- This is the rear half of a small drone's tilting camera head; it holds the servo that tilts it.
- Coordinates from the tilt axis at mid-width: f along the view, u up, s to the left, in mm.
- Servo: s −4.2 to 8.6, u −3.1 to 3.1, f −10.4 to 3.1; shaft on the tilt axis, toward the left; up to 15 N·mm.
- Front half: meets at f = 0. It has bosses for two 1.4 × 5 tapping screws at u 6.3, s ±6.3.
- Left pivot: a 5.0 round hub that stands still. Right pivot: a 5.0 square bush that turns with the head and lets the leads out.
- Surroundings: cheeks at s ±11.9; the aircraft's body 14.3 behind the axis. The head turns 90°, from level to straight down.
- One per aircraft, 50,000 a year.

The servo turns against its own housing, so this half must hold it with little slack. Ribs start 0.1 mm from its two long sides and 0.05 mm from its ends, and their draft closes both gaps toward its base. Another rib under its base sets the depth, so the shaft lies on the tilt axis. The ribs hold the long sides over 5.9 mm of depth, so 15 N·mm is a couple of only 15 / 5.9 = 2.5 N.

The back is round, reaching 12.2 mm behind the axis. A square box of that depth would swing its corners past the 14.3 mm available.

ABS suits the thin shell, 1.1 mm, injection moulded along the view so that ribs, wells and pivot seats all draw the same way. The left wall carries half of a 5.2 mm running bore, the right wall half of a 5.0 mm square that keys the bush.

The screws sit deep in 2.9 mm wells and bear 1.3 mm behind the joint. That leaves 3.7 mm of each screw in the front half.

The model, in build123d:

```python
"""Camera back. The origin is the brief's; x is s, y is u and z is f, so the back points to -z."""

import functools
import math
from build123d import *

WALL = 1.1  # shell
DRAFT = 1.0
DEEP_DRAFT = 0.6  # screw wells
CLEAR_D = 1.6
WELL_D = 2.9
WELL_BOSS_D = 4.9
HEAD_HALF = 11.2
HEAD_Y = (-10.6, 11.7)
HEAD_BACK = 12.2
FACE_Z = 11.2
SENSOR_Y = (-8.3, 0.1)
HEAD_SCREW = (6.3, 6.3)
PIVOT_D = 5.0
SERVO_X = (-4.2, 8.6)
SERVO_W = 6.2
SERVO_L = 13.5


def tan(degrees):
    return math.tan(math.radians(degrees))


def both(x, y):
    return [(x, y), (-x, y)]


def whole(half):
    """The corners of a symmetric outline from those of its +x half."""
    return half + [(-c[0], *c[1:]) for c in half[::-1] if c[0]]


def rectangle(x0, x1, y0, y1, r=0):
    return [(x0, y0, r), (x1, y0, r), (x1, y1, r), (x0, y1, r)]


def outline(corners, z=0.0, inset=0.0):
    """A closed wire at height z through corners (x, y, radius), moved inward by inset."""
    points = [Vector(c[0], c[1], z) for c in corners]
    count = len(points)
    sense = math.copysign(1, sum(points[i - 1].cross(points[i]).Z for i in range(count)))
    ends = []
    for i, (point, corner) in enumerate(zip(points, corners)):
        a, b = (point - points[i - 1]).normalized(), (points[(i + 1) % count] - point).normalized()
        bend = math.atan2(a.cross(b).Z, a.dot(b))
        point += Vector(-a.Y - b.Y, a.X + b.X) * (sense * inset / (1 + a.dot(b)))
        if len(corner) > 2 and corner[2]:
            r = max(corner[2] - inset * math.copysign(1, bend * sense), 0.2)
            back = r * math.tan(abs(bend) / 2)
            ends.append((point - a * back, point + (b - a).normalized() * (r / math.cos(bend / 2) - r), point + b * back))
        else:
            ends.append((point,))
    edges = []
    for here, after in zip(ends, ends[1:] + ends[:1]):
        if len(here) == 3:
            edges.append(Edge.make_three_point_arc(*here))
        edges.append(Edge.make_line(here[-1], after[0]))
    return Wire(edges)


def tiers(corners, *levels):
    """A straight-sided loft of one outline through levels (z, inset)."""
    return Solid.make_loft([outline(corners, z, inset) for z, inset in levels], ruled=True)


def prism(corners, z0, z1, draft=0.0, inset=0.0):
    """The outline at z0, drawn to z1 and narrowing by draft."""
    if draft:
        return tiers(corners, (z0, inset), (z1, inset + abs(z1 - z0) * tan(draft)))
    return Solid.extrude(Face(outline(corners, z0, inset)), (0, 0, z1 - z0))


def block(x0, x1, y0, y1, z0, z1, draft=0.0, r=0):
    return prism(rectangle(x0, x1, y0, y1, r), z0, z1, draft)


def across(corners, x0, x1, inset=0.0):
    """A side profile (y, z, radius) drawn from x0 to x1."""
    return Solid.extrude(Face(Plane.YZ * outline(corners, x0, inset)), (x1 - x0, 0, 0))


def peg(x, y, z0, z1, d, draft=0.0):
    """An upright round of diameter d at z0, widening toward z1 by draft."""
    plane, length = Plane((x, y, z0), x_dir=(1, 0, 0), z_dir=(0, 0, z1 - z0)), abs(z1 - z0)
    return Solid.make_cone(d / 2, d / 2 + length * tan(draft), length, plane) if draft else Solid.make_cylinder(d / 2, length, plane)


def axle(x0, x1, y, z, d):
    return Solid.make_cylinder(d / 2, abs(x1 - x0), Plane((min(x0, x1), y, z), x_dir=(0, 1, 0), z_dir=(1, 0, 0)))


def lathe(corners, x=0.0, y=0.0):
    """A profile (r, z, radius) revolved about the upright through x, y."""
    return Solid.revolve(Face(Plane.XZ * outline(corners)), 360, Axis.Z).translate((x, y, 0))


def common(first, *others):
    for other in others:
        first = Part() + (first & other)
    return first


def well(x, y, seat, mouth, through):
    """Well for a screw head that bears at seat, and its clearance hole."""
    wide = WELL_D / 2 + abs(mouth - seat) * tan(DEEP_DRAFT)
    return lathe([(0, mouth), (wide, mouth), (WELL_D / 2, seat), (CLEAR_D / 2, seat), (CLEAR_D / 2, through), (0, through)], x, y)


def head_plan():
    low, high = HEAD_Y
    return whole([(HEAD_HALF - 1.3, low, 1.5), (HEAD_HALF, low + 1.3, 1.5), (HEAD_HALF, high - 1.3, 1.5), (HEAD_HALF - 1.3, high, 1.5)])


def head_back_skin(inset):
    lean = tan(DRAFT)
    with BuildPart() as skin:
        add(tiers(head_plan(), (1 + inset, inset - lean), (-HEAD_BACK - 1, inset + (HEAD_BACK + 1) * lean)))
        add(across(whole([(HEAD_BACK, 6), (HEAD_BACK, -HEAD_BACK, HEAD_BACK - 0.6)]), -15, 15, inset), mode=Mode.INTERSECT)
    return skin.part


def head_bores():
    """The left one turns on the fixed hub; the right one holds the bush by its flats."""
    return [axle(HEAD_HALF - 1.6, HEAD_HALF + 1, 0, 0, PIVOT_D + 0.2), block(-HEAD_HALF - 1, 1.6 - HEAD_HALF, -PIVOT_D / 2, PIVOT_D / 2, -PIVOT_D / 2, PIVOT_D / 2)]


def servo_cradle(way):
    """Ribs that hold the servo in the front (way 1) or back (way -1) half."""
    half = SERVO_W / 2
    if way > 0:  # the front half's rib, not built here
        return [block(-7.5, 9.0, SENSOR_Y[1] + 0.03, SENSOR_Y[1] + 1.03, half + 0.1, FACE_Z, -DEEP_DRAFT)]
    ribs = [block(x - 0.5, x + 0.5, *sorted((s * (half + 0.1), s * (half + 1.6))), -4.5, -HEAD_BACK, -DRAFT) for x in (-2.0, 2.0) for s in (1, -1)]
    return ribs + [block(SERVO_X[0] - 1.1, SERVO_X[0] - 0.05, -2, 2, -7.5, -HEAD_BACK, -DRAFT), block(SERVO_X[1] + 0.05, HEAD_HALF, -0.5, 0.5, -7.5, -HEAD_BACK, -DRAFT), block(SERVO_X[0], SERVO_X[1], -0.5, 0.5, half - SERVO_L, -HEAD_BACK)]


@functools.cache
def make_camera_back():
    with BuildPart() as inside:
        add([peg(x, y, 0, -HEAD_BACK, WELL_BOSS_D, DRAFT) for x, y in both(*HEAD_SCREW)])
        add(servo_cradle(-1))
    with BuildPart() as back:
        add(head_back_skin(0))
        add(head_back_skin(WALL), mode=Mode.SUBTRACT)
        add(block(-20, 20, -20, 20, 0, 5), mode=Mode.SUBTRACT)
        add(common(inside.part, head_back_skin(WALL / 2)))
        add([*head_bores(), *(well(x, y, -1.3, -HEAD_BACK - 1, 1) for x, y in both(*HEAD_SCREW))], mode=Mode.SUBTRACT)
    return back.part


result = make_camera_back()
```
